This lever swings a pair of toy legs, and must protect the drive when a child grabs them. Datum: pivot axis, z 0 on top of the legs' cross bar, mm.

- Sleeve of the bar: nylon, 7.85 diameter at z 0 and 7.76 at z 4.5. It has two ribs, 0.25 high with 45 degree flanks, at right angles to the lever.
- Push rod: its eye is a slot 3.1 wide and 2.4 high, underside z 1.5, with its line 8.4 from the axis when the lever stands square to it. It must not lift off; a 1.7 screw with a 4.5 flange is available.
- Another part turns on the sleeve above z 4.6.
- It carries about 20 N·mm in walking, slips at about 45 either way, and catches again without tools.
- Swing 24 degrees each way, dry. 200,000 a year.

A clutch with separate spring and balls needs more pieces in only 4.6 mm of height, so the lever is its own spring. Acetal suits that: it springs back after many slips and runs dry on nylon.

A ring 0.9 mm thick and 4.5 high grips the sleeve with 0.1 mm of interference a side. Two grooves inside it sit on the sleeve's ribs. The ring is open over 50 degrees, exactly opposite the arm. Each half then bends like the other, and the lever slips at the same torque both ways. At 45 N·mm and mid swing the rod sees 45 / 8.4 = 5.4 N. That figure depends on the ring's thickness and needs testing.

The arm is 3.6 mm wide and 1.3 thick. Its 2.9 mm pin ends at z 4.1, just above the rod's eye, so the flange screw keeps the eye on without clamping it.

The model, in FreeCAD:

```python
"""Rocker. Here z counts from the floor under the toy, so the top of the legs' cross bar, the brief's z 0, is at z 7."""

import FreeCAD as App
import Part
from FreeCAD import Vector
import math

DRAFT = 1.0
PLAY = 0.2  # between moulded faces that run on each other
PILOT_D = 1.35
PILOT_DEPTH = 4.4
LEVER = 8.4
SOLE_Z = 3  # underside of the legs and their cross bar
NECK_TOP_Z = 20
SLEEVE_D = 7.6
PIVOT_DRAFT = 0.55
BAR_T = 4
BAR_Z = SOLE_Z + BAR_T
CLIP_T, CLIP_H, CLIP_GAP, CLIP_GRIP = 0.9, 4.5, 25, 0.1  # the rocker's sprung ring and its opening's half angle
DETENT, DETENT_FLANK = 0.25, 45  # the ribs that it catches on
ARM_W, ARM_T, ROCKER_PIN_D, EYE_T = 3.6, 1.3, 2.9, 2.4  # the last is the height of the push rod's eye
ROCKER_PIN_Z = BAR_Z + ARM_T + EYE_T + 2 * PLAY

ORIGIN, UP = Vector(0, 0, 0), Vector(0, 0, 1)


def slope(degrees):
    return math.tan(math.radians(degrees))


def polar(r, degrees):
    return Vector(r * math.cos(math.radians(degrees)), r * math.sin(math.radians(degrees)), 0)


def grown(corners, by):
    """A counterclockwise polygon with its sides moved outward."""
    sides = [(b - a).normalize() for a, b in zip(corners, corners[1:] + corners[:1])]
    moved = []
    for k, corner in enumerate(corners):
        a, b = sides[k - 1], sides[k]
        moved.append(corner + (a - b) * (by / a.cross(b).z))
    return moved


def drafted(points, z0, z1, draft=DRAFT):
    """A polygon at z0 that narrows toward z1."""
    wires = []
    for z, by in [(z0, 0), (z1, -abs(z1 - z0) * slope(draft))]:
        corners = [p + Vector(0, 0, z) for p in grown(points, by)]
        wires.append(Part.makePolygon(corners + corners[:1]))
    return Part.makeLoft(wires, True, True)


def pilot(z, x):
    """The cored hole for a tapping screw that enters at z."""
    r, lead = PILOT_D / 2, 0.2
    core = Part.makeCone(r - PILOT_DEPTH * slope(0.55), r, PILOT_DEPTH - lead, Vector(x, 0, z - PILOT_DEPTH))
    return core.fuse(Part.makeCone(r, r + lead, lead, Vector(x, 0, z - lead)))


def sleeve_r(z):
    return SLEEVE_D / 2 + (NECK_TOP_Z - z) * slope(PIVOT_DRAFT)


def detents(z0, z1):
    """The two ribs on a leg bar's sleeve. They lie across the rocker's arm, one under each half of its ring."""
    r = sleeve_r(z0)
    foot = 0.15 + (DETENT + 0.4) / slope(DETENT_FLANK)
    plan = [Vector(foot, r - 0.4, 0), Vector(0.15, r + DETENT, 0), Vector(-0.15, r + DETENT, 0), Vector(-foot, r - 0.4, 0)]
    rib = drafted(plan, z0, z1, PIVOT_DRAFT)
    return [rib, rib.rotated(ORIGIN, UP, 180)]


def clip_bore():
    z0, z1 = BAR_Z, BAR_Z + CLIP_H
    r0, r1 = [sleeve_r(z) - CLIP_GRIP for z in (z0, z1)]
    lead = Part.makeCone(r0 + 0.15, r0, 0.15, Vector(0, 0, z0))
    bore = lead.fuse(Part.makeCone(r0, r1, CLIP_H - 0.15, Vector(0, 0, z0 + 0.15)))
    return [bore.rotated(ORIGIN, UP, 180)] + detents(z0, z1)  # the seam goes to the ring's opening


def make_rocker():
    """A lever with a sprung ring that catches on the sleeve's ribs; the ring is open opposite the arm, so that it holds alike both ways. It drives the legs, and lets go at 45 N mm, or 5.4 N in the rod, when a hand forces them. A flange screw in its pin keeps the rod's eye on."""
    top = BAR_Z + CLIP_H
    r = sleeve_r(top) - CLIP_GRIP + CLIP_T
    ring = Part.makeCone(r + CLIP_H * slope(PIVOT_DRAFT), r, CLIP_H, Vector(0, 0, BAR_Z))
    ring = ring.rotated(ORIGIN, UP, 180)  # the seam goes to the ring's opening

    w = ARM_W / 2
    a, b = Vector(0, -w, BAR_Z), Vector(LEVER, -w, BAR_Z)
    c, d = Vector(LEVER, w, BAR_Z), Vector(0, w, BAR_Z)
    outline = Part.Wire([
        Part.LineSegment(a, b).toShape(),
        Part.Arc(b, Vector(LEVER + w, 0, BAR_Z), c).toShape(),
        Part.LineSegment(c, d).toShape(),
        Part.LineSegment(d, a).toShape(),
    ])
    arm = Part.Face(outline).extrude(Vector(0, 0, ARM_T))

    pin_r, lead = ROCKER_PIN_D / 2, 0.2
    pin_z = BAR_Z + ARM_T
    pin = Part.makeCylinder(pin_r, ROCKER_PIN_Z - lead - pin_z, Vector(LEVER, 0, pin_z))
    pin_end = Part.makeCone(pin_r, pin_r - lead, lead, Vector(LEVER, 0, ROCKER_PIN_Z - lead))

    rocker = ring.multiFuse([arm, pin, pin_end]).removeSplitter()

    opening = [Vector(0, 0, 0), polar(SLEEVE_D, 180 - CLIP_GAP), polar(SLEEVE_D, 180 + CLIP_GAP)]
    for tool in clip_bore() + [drafted(opening, BAR_Z, top, -DRAFT), pilot(ROCKER_PIN_Z, LEVER)]:
        rocker = rocker.cut(tool)
    return rocker.removeSplitter()


result = make_rocker()
Part.show(result)
```
